The case holds the gears of a steered drive wheel, and swings with it. 200 a year.

Datum: the steering axis and the floor; y runs along the wheel's axle.
- Wheel: 230 x 90 mm, centred at y 0, z 115. It is hollow toward the case, 150 mm wide inside; the shaft's flange ends at y 24.
- Shaft: bearing 68 x 19 from y 38, seal 72 x 8 from y 27. A side cover, 160 mm register, closes the case at y 130.
- Bevel pinion: a cartridge, 55 mm outside, on the vertical axis at y 90. Its flange rests at z 246 and its bearings reach down to z 200.
- Above it, a 148 mm gear meshes with a 40 mm pinion on the steering axis, z 256 to 280.
- The steering gear closes the top at z 292.
- A fixed pinion's teeth come within 181.5 mm of the steering axis from z 292.5 up.

The wheel carries 14.6 kN and drives with 375 N m at peak. The gears run in oil.

Three hollows run into each other: a gear tray on top, a neck for the bevel pinion and a round chamber for the crown wheel. Sand casting in ductile iron makes them round one core. The mould parts in the plane through both shafts, with 1.5° of draft.

The case's nose reaches into the hollow wheel. That brings the first bearing's middle to y 47.5, so the wheel's load bends the shaft with only 14.6 x 47.5 = 694 N m there.

The tray's underside is at z 236, 6 mm over the tyre, and its floor is 7 to 9 mm thick. That is thin for the wheel's moment, so two 14 mm webs carry it past the floor toward the 16 mm tray walls.

The tray's end swings at a radius of 183 mm, under the fixed pinion. The rim beyond 179 mm is milled 3 mm lower to clear it.

Bores, faces and threads are cut in three set-ups. Two 8 mm dowels place the steering gear.

The model, in build123d:

```python
"""Gear case."""

import math
from functools import cache
from build123d import *

PITCH = {3: 0.5, 4: 0.7, 5: 0.8, 6: 1, 8: 1.25, 10: 1.5, 12: 1.75, 16: 2}
RING_PRESS = 0.025
LEAD_IN = 1
DRIVE_WHEEL_D = 230
DRIVE_Z = DRIVE_WHEEL_D / 2
MODULE = 2
MOTOR_TEETH = 18
GEAR_TEETH = 72
STEER_MODULE = 3
STEER_TEETH = 123
STEER_PINION_TEETH = 20
PINION_Y = MODULE * (MOTOR_TEETH + GEAR_TEETH) / 2
STEER_X = STEER_MODULE * (STEER_TEETH + STEER_PINION_TEETH) / 2
TRAY_Z, TRAY_FLOOR, CASE_TOP, TRAY_R, TRAY_WALL, CASE_DRAFT = 236, 246, 292, 93, 16, 1.5
RIM_RELIEF = (179, 3)  # radius about the steering axis, depth: the tray's tip swings under the steering pinion
CASE_NOSE, CASE_FACE, CHAMBER_D, REGISTER_D, COVER_PCD, NECK_D = 27, 130, 188, 160, 174, 76
CARTRIDGE_D = 55
CARTRIDGE_PCD = 66


def tan(degrees):
    return math.tan(math.radians(degrees))


def polar(r, degrees):
    return r * math.cos(math.radians(degrees)), r * math.sin(math.radians(degrees))


def both(v):
    return -v, v


def grid(us, vs):
    return [(u, v) for u in us for v in vs]


def circle_of(pcd, count, start=0, centre=(0, 0)):
    return [tuple(c + p for c, p in zip(centre, polar(pcd / 2, start + 360 * k / count))) for k in range(count)]


def level(z):
    return Plane.XY.offset(z)


def side(y):
    """To sketch in x and z; it looks toward -y."""
    return Plane.XZ.offset(-y)


def spots(way, height, points):
    """Places on the plane at that height along an axis, facing that way; points give the other two coordinates."""
    k, sign = "xyz".index(way[1]), 1 if way[0] == "+" else -1
    normal, along = [sign * (i == k) for i in range(3)], [(0, sign, 0), (-sign, 0, 0), (1, 0, 0)][k]
    return [Plane((*p[:k], height, *p[k:]), x_dir=along, z_dir=normal).location for p in points]


def outline(*corners):
    """A sketch through corners (u, v), or (u, v, radius) where one is rounded."""
    area = sum(a[0] * b[1] - a[1] * b[0] for a, b in zip(corners, corners[1:] + corners[:1]))
    with BuildSketch() as sketch:
        Polygon(*[c[:2] for c in corners[::1 if area > 0 else -1]], align=None)
        for u, v, r in (c for c in corners if len(c) == 3 and c[2]):
            fillet(sketch.vertices().sort_by_distance((u, v, 0))[0], r)
    return sketch.sketch


def disc(d, at=(0, 0)):
    with BuildSketch() as sketch, Locations(at):
        Circle(d / 2)
    return sketch.sketch


def chamfered(profile):
    """A turned profile of corners (r, z), or (r, z, chamfer), with its chamfers written out."""
    points = []
    for k, p in enumerate(profile):
        for q in (profile[k - 1], profile[(k + 1) % len(profile)]) if len(p) == 3 else ():
            step = p[2] / math.dist(p[:2], q[:2])
            points.append((p[0] + (q[0] - p[0]) * step, p[1] + (q[1] - p[1]) * step))
        points += [p] * (len(p) == 2)
    return points


def section(profile, fillets=None):
    """Half of a turned piece's section, to revolve about z; fillets gives the radius of some corners."""
    return Plane.XZ * outline(*[(*p, (fillets or {}).get(p, 0)) for p in chamfered(profile)])


def seat(places, d, depth):
    """A machined bore with its lead-in."""
    with BuildPart(mode=Mode.PRIVATE) as cutter:
        revolve(section([(0, 0), (d / 2 + LEAD_IN, 0), (d / 2, -LEAD_IN), (d / 2, -depth), (0, -depth)]), Axis.Z)
    with Locations(*places):
        add(cutter.part, mode=Mode.SUBTRACT)


def blind_holes(places, d, depth, pitch=0):
    """Drilled holes with their point; with a pitch, tapped that deep and drilled three pitches further."""
    core, floor = round(d - pitch, 1) / 2 if pitch else d / 2, -depth - 3 * pitch
    steps = [(d / 2, -depth), (core, -depth)] if pitch else []
    with BuildPart(mode=Mode.PRIVATE) as drill:
        revolve(section([(0, 0), (d / 2, 0), *steps, (core, floor), (0, floor - core / tan(59))]), Axis.Z)
    with Locations(*places):
        add(drill.part, mode=Mode.SUBTRACT)


def tapped(places, thread, depth):
    blind_holes(places, thread, depth, PITCH[thread])


def inside_corners(solid):
    """The sharp edges at which a solid is hollow."""
    def hollow(edge):
        at = edge.position_at(0.5)
        normals = [face.normal_at(at) for face in solid.faces() if any(edge.is_same(e) for e in face.edges())]
        return normals[0].dot(normals[-1]) < 0.98 and solid.is_inside(at + (normals[0] - normals[-1]).normalized() * 0.3)
    return solid.edges().filter_by(hollow)


LID_SCREWS = [*grid(both(85), (0, PINION_Y)), *grid(both(60), (-60, PINION_Y + 60))]
LID_DOWELS = [(-85, PINION_Y / 2), (85, PINION_Y / 3)]
PINION_SEAT_Z = 200
SHAFT_BEARING = (40, 68, 19)
SHAFT_SEAT_Y = 38
CHAMBER_BACK = 70
REGISTER_Y = CASE_FACE - 12
SHAFT_SEAL = (50, 72, 8)
NECK_BORE = 48
WEBS_Y, WEBS_REACH, WEB_WALL = (67, 119), (88, 80), 14  # they take the wheel's moment past the tray's floor, into its walls
NOSE_SEAT = SHAFT_BEARING[1] - RING_PRESS


def stadium(r):
    with BuildSketch() as sketch, Locations((0, PINION_Y / 2)):
        SlotCenterToCenter(PINION_Y, 2 * r, rotation=90)
    return sketch.sketch


def gear_case_outside(stock=0):
    """Tray, neck and crown wheel chamber as they leave the sand, parted at x = 0; stock lies on the faces that are cut."""
    reach = TRAY_R + 1
    lean, top = reach * tan(CASE_DRAFT), CASE_TOP + stock
    face, nose, crown = CASE_FACE + stock, CASE_NOSE - stock, 0.6 * stock
    with BuildPart() as part:
        extrude(level(TRAY_Z) * stadium(TRAY_R), top + crown - TRAY_Z)
        extrude(side(0) * outline((-reach, TRAY_Z + lean), (0, TRAY_Z), (reach, TRAY_Z + lean), (reach, top), *[(0, top + crown)] * bool(stock), (-reach, top)), 200, both=True, mode=Mode.INTERSECT)
        revolve(level(DRIVE_Z) * outline((0, nose - crown), (46, nose), (46, 46, 6), (CHAMBER_D / 2, 58, 6), (CHAMBER_D / 2, face), (0, face + 2 * crown)), Axis((0, 0, DRIVE_Z), (0, 1, 0)))
        extrude(level(DRIVE_Z + 60) * disc(NECK_D, (0, PINION_Y)), TRAY_FLOOR - DRIVE_Z - 60)
        for y, end in zip(WEBS_Y, WEBS_REACH):
            half, tip = WEB_WALL / 2, WEB_WALL / 2 - end * tan(CASE_DRAFT)
            extrude(level(DRIVE_Z + 30) * outline((-end, y - tip), (0, y - half), (end, y - tip), (end, y + tip), (0, y + half), (-end, y + tip)), TRAY_FLOOR - DRIVE_Z - 33)
        fillet(inside_corners(part.part), 3)
    return part.part


def gear_case_room(stock=0, prints=0):
    """The core: the tray's hollow, the neck's bore and the chamber, with prints of that length."""
    chamber, face, nose = REGISTER_D / 2 - 3, CASE_FACE + prints, CASE_NOSE - prints
    with BuildPart() as part:
        extrude(level(TRAY_FLOOR - 1) * stadium(TRAY_R - TRAY_WALL), CASE_TOP + prints - TRAY_FLOOR + 1)
        fillet(part.edges().group_by(Axis.Z)[0], 4)
        extrude(level(TRAY_FLOOR - 1) * disc(NECK_D + 8, (0, PINION_Y)), 1 + stock, mode=Mode.SUBTRACT)
        extrude(level(DRIVE_Z) * disc(NECK_BORE, (0, PINION_Y)), TRAY_FLOOR + 10 - DRIVE_Z)
        revolve(level(DRIVE_Z) * outline((0, nose), (30, nose), (30, CHAMBER_BACK - 8, 5), (chamber, CHAMBER_BACK, 6), (chamber, face), (0, face)), Axis((0, 0, DRIVE_Z), (0, 1, 0)))
    return part.part


@cache
def make_gear_case():
    with BuildPart() as part:
        add(gear_case_outside())
        add(gear_case_room(), mode=Mode.SUBTRACT)
        extrude(level(CASE_TOP) * (disc(2 * STEER_X) - disc(2 * RIM_RELIEF[0])), -RIM_RELIEF[1], mode=Mode.SUBTRACT)
        seat(spots("+z", TRAY_FLOOR, [(0, PINION_Y)]), CARTRIDGE_D, TRAY_FLOOR - PINION_SEAT_Z)
        seat(spots("+y", CASE_FACE, [(0, DRIVE_Z)]), REGISTER_D, CASE_FACE - REGISTER_Y)
        seat(spots("-y", CASE_NOSE, [(0, DRIVE_Z)]), *SHAFT_SEAL[1:])
        seat(spots("-y", CASE_NOSE + SHAFT_SEAL[2], [(0, DRIVE_Z)]), NOSE_SEAT, SHAFT_SEAT_Y + SHAFT_BEARING[2] - CASE_NOSE - SHAFT_SEAL[2])
        tapped(spots("+z", CASE_TOP, LID_SCREWS), 8, 18)
        blind_holes(spots("+z", CASE_TOP, LID_DOWELS), 8, 16)
        tapped(spots("+z", TRAY_FLOOR, circle_of(CARTRIDGE_PCD, 4, 45, (0, PINION_Y))), 5, 12)
        tapped(spots("+y", CASE_FACE, circle_of(COVER_PCD, 6, 0, (0, DRIVE_Z))), 6, 13)
    return part.part


result = make_gear_case()
```
